Where the end side and a long side of a cargo bed meet, a loose 10 mm pin drops through a tab on each and locks the corner. This is the end side's tab. It reaches out from the end face of a 30 mm deep corner post; the pin's line is 35 mm from that face, at the middle of the post's depth. The other side's tab lies 2 mm below. The end side is a 1.2 m weldment, so the pin may be 3 mm off either way along its length. Someone leaning on the side loads the pin with 500 N across the tab. Needed: 600 a year, for outdoor use.

A flat laser-cut tab in S235 is enough, welded by its square end to the post. It is 4 mm thick, 30 mm wide like the post, and 50 mm long, so it ends 15 mm beyond the pin.

The error runs along the side, so the hole is a slot that way: 11.5 mm wide and 17.5 mm long. Across it the pin has only 1.5 mm of play. The other side's tab is slotted along the long side and adds 7.5 mm that way, so at the corner the end side can rattle 9 mm in and out, but the pin keeps it shut. Beside the slot 9.25 mm of steel is left, and 6.25 mm beyond it.

With the pin 3 mm further out, 500 N x 38 mm is 19 N m at the weld, on 600 mm³, or 32 MPa. The outer corners have an 8 mm radius, because they stick out where sleeves and branches pass.

CAD program (CadQuery, mm):

```python
"""Front tab. The origin is on the pin's line, at half the tab's thickness; x runs outward from the post, whose end face is at x = -35."""

import cadquery as cq

BED_X = 625
DROP_L = 1210
TAB_W = 30
TAB_T = 4
LATCH_HOLE, LATCH_FLOAT = 11.5, 3  # each drop side's tabs are slotted along that side, this far either way


def latch_tab(length):
    half = TAB_W / 2
    return (
        cq.Workplane("XY")
        .moveTo(half - length / 2, 0)
        .rect(length, TAB_W)
        .moveTo(0, 0)
        .slot2D(2 * LATCH_FLOAT + LATCH_HOLE, LATCH_HOLE)
        .extrude(TAB_T / 2, both=True)
        .edges("|Z and >X")
        .fillet(8)
    )


def make_front_tab():
    return latch_tab(BED_X + TAB_W - DROP_L / 2)


result = make_front_tab()
```
